An autoclave's 37 kg lid hinges behind the chamber's mouth. This part ties the hinge to the mouth ring. Positions in mm: back from the chamber's axis, sideways from the centre plane, down from the ring's top.
- Mouth ring: stainless, radius 232, straight-sided from 2 to 33 down. Weld to it.
- Two hinge lugs, 10 thick, are welded on top at 14 down. Their feet run from 261 to 318 back, inner faces 126.7 to each side. The pin is 298 back.
- The deck's underside is 11.5 down. Sensor fittings start 60 down.
- An M8 × 1 lid sensor stands upright at 232 back, 105 to the right. It switches across a 0.7 gap to the lid, so the hinge may move 0.1 at most.
- With the lid shut, its springs pull the hinge up with 2 × 930 − 37 × 9.81 = 1,500 N.
- The ring reaches 134 °C.
- 300 a year.

The shelf is a flat plate of 10 mm 304, laser-cut. It lies outside the steam, so it does not need the mouth ring's 316L, and it welds well to it.

Its front edge is a hollow arc, 0.05 mm larger in radius than the ring. It hugs the ring over 75°, which gives about 304 mm of weld. The plate is 284 mm wide and reaches 324 mm back, so 5 to 6 mm is left beside and behind the lugs' feet for their welds.

Stiffness sets the thickness. The hinge pulls about 82 mm behind the middle of the weld, so it rises by 1,500 × 82³ / (3 × 193,000 × 284 × 10³ / 12) = 0.06 mm. A 5 mm plate would move eight times as much, 0.5 mm, far over the 0.1 mm allowed. Stress is modest: 1,500 × 82 / (304 × 10² / 6) = 24 MPa.

The sensor screws straight into the plate, which gives its fine thread 10 mm of length and keeps it in line with the hinge.

The model, in build123d:

```python
"""Hinge shelf.

The chamber's axis is at y = 490 and the back lies toward -y; +x is the right, seen from behind.
z = 0 is the plate's underside, 24 mm below the mouth ring's top.
The sensor's M8 x 1 thread is drawn as a plain 8 mm hole: cut it at 7 mm and tap it.
"""

from math import radians, sin, tan
from build123d import *

AXIS_Y = 490
RIM_R = 232
SHELF_T = 10
HINGE_Y = 192
LID_SENSOR_AT = (105, HINGE_Y + 66)
CUT = Mode.SUBTRACT


def rounded(points, closed=False):
    """A wire through (corner, radius) pairs."""
    runs = []
    for k, (b, r) in enumerate(points):
        if not r:
            runs.append([b])
            continue
        u, v = (points[k - 1][0] - b).normalized(), (points[(k + 1) % len(points)][0] - b).normalized()
        half = radians(u.get_angle(v)) / 2
        runs.append([b + u * r / tan(half), b + (u + v).normalized() * r * (1 / sin(half) - 1), b + v * r / tan(half)])
    edges = []
    for run, after in zip(runs, runs[1:] + runs[:closed]):
        edges += [Edge.make_three_point_arc(*run)] if len(run) > 1 else []
        edges.append(Edge.make_line(run[-1], after[0]))
    return Wire(edges)


def outline(points):
    """A face inside corners (x, y) or (x, y, radius)."""
    face = Face(rounded([(Vector(p[:2]), sum(p[2:])) for p in points], True))
    return face if face.normal_at().Z > 0 else outline(points[::-1])


def mirrored(half):
    return half + [(-p[0], *p[1:]) for p in half[::-1]]


def bore(places, d, depth):
    """Holes in the part being built, reaching depth to both sides of each place."""
    with Locations(*places):
        Cylinder(d / 2, 2 * depth, mode=CUT)


with BuildPart() as p:
    extrude(outline(mirrored([(142, HINGE_Y - 26, 4), (142, AXIS_Y - 184)])), SHELF_T)
    bore([(0, AXIS_Y)], 2 * RIM_R + 0.1, SHELF_T)
    bore([LID_SENSOR_AT], 8, SHELF_T)

result = p.part
```
